This housing encloses a robot's first joint and carries the second on its side. Z is the joint's axis; the side port points along X at Z 0.

- Reducer, 110 mm across, and a 4 mm adapter disc enter from the end at Z −64. The disc seats at Z −29, piloted on 82.98 mm. Twelve M4 screws on a 102 mm circle hold both. Until they are in, two M3 screws at radius 48.75 mm hold the disc.
- Motor stator: 85 mm, core from Z −20 to 2, windings 6 mm longer each way.
- Rear flange: 109 mm across, piloted on 84.98 mm, seated at Z 11, four M4 at radius 48.75 mm.
- Drive board: 109 mm, at Z 54.
- Cap: sits on a foam gasket, squeezed to 2 mm, over the housing's 118 mm rim. That rim crosses the axis at Z 49 and rises 12° toward the port.
- Port: mouth at X 71, for a spigot 97.9 × 11 mm with twelve radial M4 threads under an 11 mm rubber band, 107 mm free bore.

Wires run from board to port. Peak torque is 150 N m about either axis. 200 a year.

A barrel with a side port and an inner cable way suits casting. At 200 a year a sand pattern is enough, so the housing is A356, cast round one core, then bored, drilled and painted.

The outside tapers from 118 mm at the rim to 115 mm at the reducer end, which leaves 2.5 mm round the 110 mm bore. Behind the port the wall is 4 mm: below Z −25 the cable way's inner face stands at radius 59 mm, still 1 mm short of the spigot. At 56 mm, as round the motor, it would leave a skin of only 1 mm from Z −46 to −29, and a sand core can shift by about as much, so the bore might break through. The step lies 4 mm above the disc's seat, as a step at Z −29 would leave a 1 mm neck at the bore's corner. The rear flange's seat is cast 2 mm high for machining. Beside the cable way it is milled out to radius 56 mm, as the 110 mm bore alone would leave a 1 mm lip there from Z 11 to 13. Round the motor at least 13.5 mm remains, and the screws for reducer and rear flange are tapped there. At peak torque each reducer screw carries 150 / 0.051 / 12 = 245 N.

The 83 and 85 mm bores are finished to H6, because their pilots centre the two motor bearings on each other.

The cable way is 92 mm wide at the port. It passes outside the motor's wall and opens above Z 11 into the room under the cap, so wires never meet the rotor. It also leaves a 3 mm ledge for the spigot. The port's seat is machined down to 108 mm for the band.

The part in build123d (millimetres):

```python
"""Base joint housing."""

import math
from collections import namedtuple
from dataclasses import dataclass
from functools import cache
from build123d import *

@dataclass(eq=False)
class Module:
    """One size of joint. Z is its axis, from the output end to the cap; the side port lies along X at z = 0."""

    name: str
    end: float  # output end of the housing
    top: float  # top of the cap
    rim: float  # middle of the slanted rim
    end_d: float
    rim_d: float
    cap_wall: float
    cap_grooves: int  # in each of the two ribbed fields
    screw: int
    spigot_d: float  # output spigot, and the socket that takes it
    seat_d: float  # seat of the band round that socket
    band_d: float
    band_w: float
    radial_screws: int
    gear_size: int  # hat-type strain wave unit with crossed roller bearing
    gear_d: float
    gear_h: float
    gear_pcd: float
    gear_screws: int
    ring_d: float  # circular spline
    ring_pcd: float
    wave_d: float
    wave_h: float
    web: float  # of the output flange
    bearing: str  # of the motor shaft
    shaft_d: float
    bearing_d: float
    bearing_w: float
    race_d: float
    seal_d: float
    seal_w: float
    neck_d: float  # both ends of the motor shaft, and the inner grease seal that runs on the front one
    inner_seal_d: float
    tube_d: float  # hollow output shaft
    tube_wall: float
    stator_d: float  # frameless motor
    rotor_d: float
    stack: float
    winding: float
    brake_d: float  # spring-applied brake
    brake_h: float
    post_r: float
    post_angles: tuple
    post_h: float
    rated: float  # N m at the joint: the most that the reducer bears on average
    peak: float

    def __post_init__(self):
        self.out = self.end - WEAR_RING  # face of the neighbour's socket
        self.gear_0 = self.end + self.screw + 1
        self.gear_1 = self.gear_0 + self.gear_h
        self.ring_face = self.gear_0 - 1
        self.pilot_d = self.wave_d + 4
        self.wave_0 = self.gear_0 + 1
        self.shoulder = self.gear_1 + self.screw
        self.hub_0 = self.shoulder - self.bearing_w - self.seal_w - 3
        self.stack_0 = self.shoulder + self.winding + 3
        self.stack_1 = self.stack_0 + self.stack
        self.ledge = self.stack_1 + self.winding + 3
        self.rear_0 = self.ledge - 2
        self.rear_1 = self.rear_0 + self.bearing_w + 3
        self.brake_1 = self.rear_1 + self.brake_h
        self.pilot = self.ring_face + PILOT_H
        self.shaft_0 = self.pilot - self.seal_w - 0.5
        self.ring_seat = self.brake_1 + 2
        self.shaft_1 = self.ring_seat + ENCODER_H
        self.reader_1 = self.shaft_1 + ENCODER_GAP + READER_WEB
        self.tube_0 = self.out - self.band_w + 2.5
        self.tube_1 = self.reader_1 + ENCODER_GAP + ENCODER_H
        self.board = self.rear_1 + self.post_h
        self.post_stud = min(POST_THREAD, self.rear_1 - self.ledge - 1)  # it ends inside the rear flange, clear of the housing's ledge
        self.cap_seat = self.board + BOARD_T + CAP_POST_H
        self.hub_d = self.shaft_d + 2.5
        self.nose_d = self.shaft_d - 1
        self.flats = self.nose_d - 0.8
        self.board_d = self.gear_d - 1


WEAR_RING = 1
RIM_SLANT = 12
READER_WEB = 2
ENCODER_H = 4
BOARD_T = 1.6
CAP_POST_H = 12
POST_THREAD = 6
ENCODER_GAP = 1
PILOT_H = 1.5
REAR_SCREW_ANGLES = (35, 145, 225, 325)
LEAD_IN = 0.5
LARGE = Module("Large", end=-64, top=75, rim=49, end_d=115, rim_d=118, cap_wall=2.5, cap_grooves=13, screw=4,
               spigot_d=98, seat_d=108, band_d=113, band_w=11, radial_screws=12,
               gear_size=25, gear_d=110, gear_h=26, gear_pcd=102, gear_screws=12, ring_d=85, ring_pcd=74, wave_d=60, wave_h=12, web=6,
               bearing="6805", shaft_d=25, bearing_d=37, bearing_w=7, race_d=28.8, seal_d=32, seal_w=4, neck_d=22, inner_seal_d=28, tube_d=19, tube_wall=1.5,
               stator_d=85, rotor_d=52, stack=22, winding=6, brake_d=72, brake_h=16,
               post_r=47, post_angles=(65, 115, 245, 295), post_h=35, rated=108, peak=150)
SMALL = Module("Small", end=-45, top=62, rim=33, end_d=76, rim_d=80, cap_wall=2, cap_grooves=0, screw=3,
               spigot_d=64, seat_d=71, band_d=75, band_w=9, radial_screws=8,
               gear_size=14, gear_d=70, gear_h=17, gear_pcd=64, gear_screws=8, ring_d=50, ring_pcd=44, wave_d=34, wave_h=7, web=4,
               bearing="6802", shaft_d=15, bearing_d=24, bearing_w=5, race_d=17.9, seal_d=21, seal_w=3, neck_d=13, inner_seal_d=19, tube_d=10, tube_wall=1,
               stator_d=52, rotor_d=30, stack=12, winding=4, brake_d=48, brake_h=12,
               post_r=30.5, post_angles=(60, 180, 300), post_h=30, rated=14, peak=28)
Port = namedtuple("Port", "module length d bore depth screws banded")
BASE_PORT = Port(LARGE, 71, 112, LARGE.spigot_d, LARGE.band_w, LARGE.radial_screws, True)
WRIST_PORT = Port(SMALL, 60, 75, SMALL.spigot_d, SMALL.band_w, SMALL.radial_screws, True)
PORT_LEDGE, PORT_BLEND = 3, 2.5
REDUCER_WALL = 4  # between the reducer's bore and the cable way, as a sand core can shift by 1 mm
WRIST_SEAM_Z, WRIST_SEAM_FROM, SEAM_W = -30, 47, 1  # the line round the wrist housings runs from this angle on either side of the port
PITCH = {2: 0.4, 3: 0.5, 4: 0.7, 5: 0.8, 6: 1, 8: 1.25, 10: 1.5, 12: 1.75}
CLEARANCE = {3: 3.4, 4: 4.5, 5: 5.5, 6: 6.6, 8: 9}
SUNK = 0.3  # a countersunk head lies so far under its face
DRILL_POINT = 118
ALONG_X = Rot(0, 90, 0)  # turns Z onto X
FLIP = Rot(180, 0, 0)


def revolved(points, axis=Axis.Z, mode=Mode.ADD):
    """Revolves a half section through (diameter, place along the axis); a third number chamfers that corner."""
    flat, corners = [Vector(p[0] / 2, p[1]) for p in points], []
    for k, (point, at) in enumerate(zip(points, flat)):
        corners += [at + (flat[(k + way) % len(flat)] - at).normalized() * point[2] for way in (-1, 1)] if len(point) > 2 else [at]
    with BuildSketch(Plane.XZ) as section:
        with BuildLine():
            Polyline([(c.X, c.Y) if axis == Axis.Z else (c.Y, c.X) for c in corners], close=True)
        make_face()
    return revolve(section.sketch, axis, mode=mode)


Holes = namedtuple("Holes", "places kind d depth through head sink", defaults=(True, None, 0))


def drill(*sets):
    for h in sets:
        core = h.d - PITCH[h.d] if h.kind == "tap" else h.d - 0.2 if h.kind == "ream" else h.d
        floor = h.depth + (2 * PITCH[h.d] if h.kind == "tap" else 1 if h.kind == "ream" else 0)
        point = 0 if h.kind == "flat" else core / 2 / math.tan(math.radians(DRILL_POINT / 2))
        mouth = [(h.head[0], 0.2), (h.head[0], -h.head[1]), (h.d, -h.head[1])] if h.head else [(h.sink + 2, 1), (h.d, (h.d - h.sink) / 2)] if h.sink else [(h.d, 0.2)]
        end = [(0, -h.depth)] if h.through else [(core, -h.depth), (core, -floor)] * (core < h.d) + [(0, -floor - point)]
        with BuildPart() as tool:
            revolved([(0, 0.2), *mouth, (h.d, -h.depth), *end])
        with Locations(*h.places):
            add(tool.part, mode=Mode.SUBTRACT)


def spaced(count, start=0):
    return [start + 360 * k / count for k in range(count)]


def on_circle(radius, angles, z, down=False):
    return [Rot(0, 0, a) * Pos(radius, 0, z) * (FLIP if down else Pos()) for a in angles]


def on_rim(radius, count, z):
    """Places round a cylinder, pointing outward, none on the X or Y axis."""
    return [Rot(0, 0, a) * Pos(radius, 0, z) * ALONG_X for a in spaced(count, 180 / count if count % 4 == 0 else 90 / count)]


def socket_holes(port, face):
    """Screw holes round a socket; face has its Z pointing out of the mouth."""
    m = port.module
    d = m.seat_d if port.banded else port.d
    return Holes([face * p for p in on_rim(d / 2, port.screws, -port.depth / 2)], "drill", CLEARANCE[m.screw], (d - port.bore) / 2 + 0.5, sink=2.24 * m.screw + 2 * SUNK)


def port_face(port):
    return Pos(port.length, 0, 0) * ALONG_X


def rim_plane(m, lift=0):
    return Plane(Pos(0, 0, m.rim) * Rot(0, -RIM_SLANT, 0) * Pos(0, 0, lift))


def rear_screw_r(m):
    return (m.stator_d + m.gear_d) / 4


def keeper_screws(m, z):
    """The two screws that hold and clock the adapter disc until the reducer's are in."""
    return on_circle(rear_screw_r(m), spaced(2, 90 + 180 / m.gear_screws), z, down=True)


def housing_holes(port):
    m = port.module
    return [Holes(on_circle(m.gear_pcd / 2, spaced(m.gear_screws), m.shoulder, down=True), "tap", m.screw, gear_screw(m) - m.gear_h - m.screw + 1.5, False),
            Holes(on_circle(rear_screw_r(m), REAR_SCREW_ANGLES, m.ledge), "tap", m.screw, 2 * m.screw + 1.5, False),
            Holes(keeper_screws(m, m.shoulder), "tap", 3, 9, False),
            socket_holes(port, port_face(port))]


def gear_screw(m):
    return 5 * math.ceil((m.gear_h + 2.5 * m.screw) / 5)


def barrel_d(m, z):
    return m.end_d + (m.rim_d - m.end_d) * (z - m.end) / (m.rim - m.end)


def housing_skin(port, z0, z1, length):
    """The tapered barrel with its side port."""
    m = port.module
    with BuildPart() as skin:
        with Locations(Pos(0, 0, z0) * Rot(0, 0, 180)):
            Cone(barrel_d(m, z0) / 2, barrel_d(m, z1) / 2, z1 - z0, align=(Align.CENTER, Align.CENTER, Align.MIN))
        revolved([(0, 0), (port.d, 0), (port.d, length), (0, length)], Axis.X)
        fillet(skin.edges().filter_by(GeomType.BSPLINE), PORT_BLEND)
        if port is WRIST_PORT:
            with BuildSketch(Plane.XZ.rotated((0, 0, WRIST_SEAM_FROM))):
                with Locations((barrel_d(m, WRIST_SEAM_Z) / 2 + SEAM_W / 2, WRIST_SEAM_Z)):
                    RegularPolygon(SEAM_W, 4)
            revolve(axis=Axis.Z, revolution_arc=360 - 2 * WRIST_SEAM_FROM, mode=Mode.SUBTRACT)
    return skin.part


def port_room(port, length):
    """The cored cable way from the side port, past the motor's wall, to the room under the cap."""
    m, d = port.module, port.bore - 2 * PORT_LEDGE
    wall_d, step = m.gear_d + 2 * REDUCER_WALL, m.shoulder + REDUCER_WALL
    with BuildPart() as room:
        revolved([(0, 0), (d, 0), (d, length), (0, length)], Axis.X)
        # The motor's wall ends level with the rear flange's seat, so that no lip stands beside it
        revolved([(0, m.end), (wall_d, m.end), (wall_d, step), (m.gear_d + 2, step), (m.gear_d + 2, m.ledge), (0, m.ledge)], mode=Mode.SUBTRACT)
    return room.part


@cache
def make_housing(port):
    m = port.module
    with BuildPart() as housing:
        add(housing_skin(port, m.end, m.top, port.length))
        split(bisect_by=rim_plane(m), keep=Keep.BOTTOM)
        add(port_room(port, port.length), mode=Mode.SUBTRACT)
        # Reducer seat, stator seat and the room under the cap
        revolved([(0, m.end), (m.gear_d + 2 * LEAD_IN, m.end), (m.gear_d, m.end + LEAD_IN), (m.gear_d, m.shoulder), (m.stator_d - 2, m.shoulder), (m.stator_d - 2, m.stack_0),
                  (m.stator_d, m.stack_0), (m.stator_d, m.ledge, LEAD_IN), (m.gear_d, m.ledge), (m.gear_d, m.top), (0, m.top)], mode=Mode.SUBTRACT)
        mouth, floor = port.length, port.length - port.depth
        revolved([(0, floor), (port.bore, floor), (port.bore, mouth - LEAD_IN), (port.bore + 2 * LEAD_IN, mouth), (0, mouth)], Axis.X, Mode.SUBTRACT)
        if port.banded:
            revolved([(m.seat_d, floor), (port.d + 12, floor), (port.d + 12, mouth), (m.seat_d, mouth)], Axis.X, Mode.SUBTRACT)
        drill(*housing_holes(port))
    return housing.part


result = make_housing(BASE_PORT)
```
